- Takes drive at the foot of a fixed post and passes it to a pinion above the post, on the same axis.
- Datum: underside of the driving mesh, z = 0.
- Driver: 13 teeth, module 0.3, 20°, profile shift +0.3, axis 9 mm away, meshing from z 0 to 1.6.
- Post: 6.4 mm across, top at z 3.65.
- Driven pinion: steel, its keyed end from z 3.7 to 5.7; 14 teeth of module 0.3, turned to 4.3 mm over the tips, root 3.63 mm.
- A 6.4 mm gear turns on the driver's axis from z 2.15 up. Another wheel passes overhead at z 6.25.
- Ratio 47:13. 19 N at the teeth and 0.13 N m at stall, 1,070 rpm.
- Greased; 20,000 a year.

A flat wheel cannot work here, because the post fills the axis at the height of the teeth. So the wheel is a cup, open downward, with 47 teeth round its rim.

The 7 mm bore clears the post by 0.3 mm all round. It is 3.9 mm deep, which leaves 0.25 mm over the post's top. The outside is 9.2 mm, so the wall is 1.1 mm and the gear on the next axis passes 1.2 mm away. The total height of 5.7 mm stays 0.55 mm below the wheel overhead.

The cup's 1.8 mm end is broached with keys for the pinion's 14 stub teeth, 0.03 mm tight.

Root stress at stall is about 19 / (1.6 x 0.3 x 0.4) = 100 MPa, which brass carries. Free-cutting brass also suits a part with this much turning. Flank wear against the steel driver is to be tested.

The model, in CadQuery:

```python
"""Second wheel."""

import math
import cadquery as cq

LEAD_IN = 0.3
STAGES = {
    1: (0.3, 10, 50, 0.4, 0.03),
    2: (0.3, 13, 47, 0.3, 0.03),
    3: (0.3, 14, 46, 0.3, 0.03),
    4: (0.5, 10, 32, 0.4, 0.03),
}
PRESSURE_ANGLE, ROOT_ROUND = 20, 0.35  # the root's round is so many modules high
PRESS = {1: 0.03, 2: 0.03, 3: 0.015}  # each wheel on its pinion; the hardened wheel takes a lighter fit than the brass ones
STUB_D = {1: 4, 2: 4.3, 3: 5.3}  # each pinion's end is turned down to stub teeth that key it in its wheel
WHEEL_W = {1: 1, 2: 1.6, 3: 2.1}
WHEEL_BORE = {1: 3.4, 2: 3.7, 3: 4.6}  # the hardened wheel's keys stay clear of the rounds at its pinion's roots
CUP_D, CUP_BORE, CUP_DEPTH, CUP_H = 9.2, 7, 3.9, 5.7  # wheel 2 is a cup over the post


def tan(degrees):
    return math.tan(math.radians(degrees))


def polar(r, degrees):
    return r * math.cos(math.radians(degrees)), r * math.sin(math.radians(degrees))


def seat(d, depth, lead=LEAD_IN):
    """A round seat with a lead-in, its mouth at the origin."""
    return (
        cq.Workplane("XZ")
        .polyline([(0, 0), (d / 2 + lead * tan(30), 0), (d / 2, lead), (d / 2, depth), (0, depth)])
        .close()
        .revolve(360, (0, 0), (0, 1))
    )


def pinion_of(stage):
    """Module, teeth, shift and backlash."""
    module, teeth, _, shift, _ = STAGES[stage]
    return module, teeth, shift, 0


def wheel_of(stage):
    module, _, teeth, shift, backlash = STAGES[stage]
    return module, teeth, -shift, backlash


def tip_d(gear):
    module, teeth, shift, _ = gear
    return module * (teeth + 2 + 2 * shift)


def root_d(gear):
    return tip_d(gear) - 4.5 * gear[0]


def toothed(gear, outer_d=None, inner_d=None):
    """An involute outline with one tooth on +x, between two diameters."""
    module, teeth, shift, backlash = gear
    pitch_r, angle = module * teeth / 2, math.radians(PRESSURE_ANGLE)
    base_r, outer, inner = pitch_r * math.cos(angle), (outer_d or tip_d(gear)) / 2, (inner_d or root_d(gear)) / 2

    def half(r):
        roll = math.acos(min(base_r / r, 1))
        thick = module * (math.pi / 2 + 2 * shift * math.tan(angle)) - backlash
        return math.degrees(thick / 2 / pitch_r + math.tan(angle) - angle - math.tan(roll) + roll)

    foot = inner if inner_d else inner + ROOT_ROUND * module
    radii = [foot + (outer - foot) * k / 4 for k in range(5)]
    pitch = 360 / teeth
    profile = cq.Workplane("XY").moveTo(*polar(foot, -half(foot)))
    for k in range(teeth):
        at = k * pitch
        profile = (
            profile.spline([polar(r, at - half(r)) for r in radii[1:]], includeCurrent=True)
            .threePointArc(polar(outer, at), polar(outer, at + half(outer)))
            .spline([polar(r, at + half(r)) for r in radii[-2::-1]], includeCurrent=True)
            .threePointArc(polar(inner, at + pitch / 2), polar(foot, at + pitch - half(foot)))
        )
    return profile.close()


def keyed_hole(n):
    """The hole of wheel n, tight on the stub teeth of pinion n."""
    return toothed(pinion_of(n + 1), STUB_D[n] - PRESS[n], WHEEL_BORE[n])


cup = cq.Workplane("XY").circle(CUP_D / 2).extrude(CUP_H).faces(">Z").chamfer(LEAD_IN)

wheel = (
    toothed(wheel_of(2))
    .extrude(WHEEL_W[2])
    .union(cup)
    .cut(seat(CUP_BORE, CUP_DEPTH))
    .cut(keyed_hole(2).extrude(CUP_H))
)

result = wheel
```
